Please design the rod that joins an air piston to the yoke driving a syringe. It slides 60 mm at about 10 mm/s, pushing with up to 85 N and pulling with 66 N, in greased seals and damp lab air. The piston runs in a 20 mm bore, on air at 4.8 bar.

Set z = 0 where the ring magnet's space ends, z toward the yoke. The piston's rear face is at z −3.2. It has a 9.8 mm counterbore, 2 mm deep, then an M6 thread 11.5 mm deep. The brittle magnet between piston and rod is 17 × 10 × 3 mm and must not be clamped. With the ram drawn back, the gland covers z 65.8 to 86.3. Its bore is 15.05 mm, and its two rubber rings stand at 14.55 and 14.7 mm inside diameter before the rod enters. The yoke's face is at z 91.8, and its M5 screw brings 9.5 mm of thread. The joint must be tightened with ordinary spanners. Quantity: 40 a year.

The gland fixes a 15 mm running diameter. I turn the rod from stainless 303, which resists the damp and cuts cleanly, then grind the running length so that it does not wear the seals.

At the piston end a 9.76 mm pilot passes through the magnet and seats on the counterbore's floor. Tightening force goes through that seat, and the 3 mm magnet keeps 0.2 mm of play. Behind it is an M6 stud with a 4.7 mm thread relief, which leaves 17 mm². In the pull, air bears on the piston's back and partly on the rod's own shoulder, so the stud carries more than the 66 N: at most 4.8 bar on the whole bore, which is 151 N or 9 MPa. Tightening loads it far more, so I limit that to 2 N m: about 1.7 kN and, with the twist, 130 MPa, against a yield of about 240 MPa.

The other end has an M5 thread 11 mm deep. Spanner flats, 12 mm across and 5.3 mm long, lie on a 14 mm nose. That nose passes inside both rubber rings, so the flats' edges cannot cut them, and an 18° taper then opens the rings to 15 mm. Drawn back, the flats still stand 0.2 mm clear of the gland.

The spanner sets the flats' length. Once the yoke is on, the jaws have only that length to go in, and a common 12 mm open-ended spanner is about 5 mm thick. Flats of 4.5 mm would be 0.5 mm too short; 5.3 mm leaves the jaws 0.3 mm of play. I go no further, because the full diameter must reach past the outer ring at z 84.1, and it now ends at z 85.

The model, in build123d:

```python
"""Piston rod. Its stud is set in the piston with thread lock, and its ground length ends in tapers that open the gland's seals. The shoulder behind the magnet lies on z = 0"""

import math
from build123d import *

HANGING = (Align.CENTER, Align.CENTER, Align.MAX)
PITCH = {2.5: 0.45, 3: 0.5, 4: 0.7, 5: 0.8, 6: 1.0, 6.35: 0.907, 8: 1.25, 14: 1.0}  # 6.35 is 1/4-28 UNF; 14 is fine
CORE = {3: 2.5, 4: 3.3, 5: 4.2, 6: 5.0, 6.35: 5.5, 8: 6.8, 14: 13}
DRILL_POINT = 118
ROD_D = 15
MAGNET_T = 3
PILOT_D = 9.8
PILOT_L = 2
ROD_STUD = 10
MAGNET_ROOM = MAGNET_T + 0.2  # the piston seats on the rod's pilot, never on the magnet
ROD_L, ROD_FLATS, ROD_FLAT_L, ROD_THREAD = 91.8, 12, 5.3, 11  # the flats take a spanner 5 mm thick with the yoke on
ROD_NOSE_D, ROD_LEAD_IN = 14, 1.5  # the flats lie on a nose that passes inside the gland's seals
CONE = math.tan(math.radians(90 - DRILL_POINT / 2))


def turned(*outline):
    """The half section, as (diameter, z), of a round piece."""
    with BuildSketch(Plane.XZ) as half:
        Polygon(*[(d / 2, z) for d, z in outline], align=None)
    return half.sketch


def drilled(d, depth):
    """A blind hole that ends in the drill's point."""
    with BuildPart() as drill:
        revolve(turned((0, 0), (0, -depth - d / 2 * CONE), (d, -depth), (d, 0)), Axis.Z)
    add(drill.part, mode=Mode.SUBTRACT)


def bored(d, depth):
    """A hole with a flat floor."""
    Cylinder(d / 2, depth, align=HANGING, mode=Mode.SUBTRACT)


def tapped(d, depth):
    """A blind thread, drilled two and a half pitches deeper."""
    drilled(CORE[d], depth + 2.5 * PITCH[d])
    bored(d, depth)


def ring_groove(d, width, z, outside):
    """A groove between two diameters, about the z axis; here the thread relief."""
    revolve(turned((d, z - width / 2), (outside, z - width / 2), (outside, z + width / 2), (d, z + width / 2)), Axis.Z, mode=Mode.SUBTRACT)


ROD_PILOT_D, ROD_RELIEF = PILOT_D - 0.04, (4.7, 2)

seat, nose = -MAGNET_ROOM - PILOT_L, ROD_L - ROD_FLAT_L
end = seat - ROD_STUD
with BuildPart() as rod:
    revolve(turned((0, end), (4.6, end), (6, end + 0.7), (6, seat), (ROD_PILOT_D - 0.8, seat), (ROD_PILOT_D, seat + 0.4), (ROD_PILOT_D, 0),
                   (ROD_NOSE_D, 0), (ROD_D, ROD_LEAD_IN), (ROD_D, nose - ROD_LEAD_IN), (ROD_NOSE_D, nose),
                   (ROD_NOSE_D, ROD_L - 0.5), (ROD_NOSE_D - 1, ROD_L), (0, ROD_L)), Axis.Z)
    ring_groove(ROD_RELIEF[0], ROD_RELIEF[1], seat - ROD_RELIEF[1] / 2, 7)
    with Locations((0, 0, ROD_L)):
        tapped(5, ROD_THREAD)
        with GridLocations(ROD_FLATS + 2, 1, 2, 1):  # spanner flats
            Box(2, ROD_D, ROD_FLAT_L, align=HANGING, mode=Mode.SUBTRACT)

result = rod.part
```
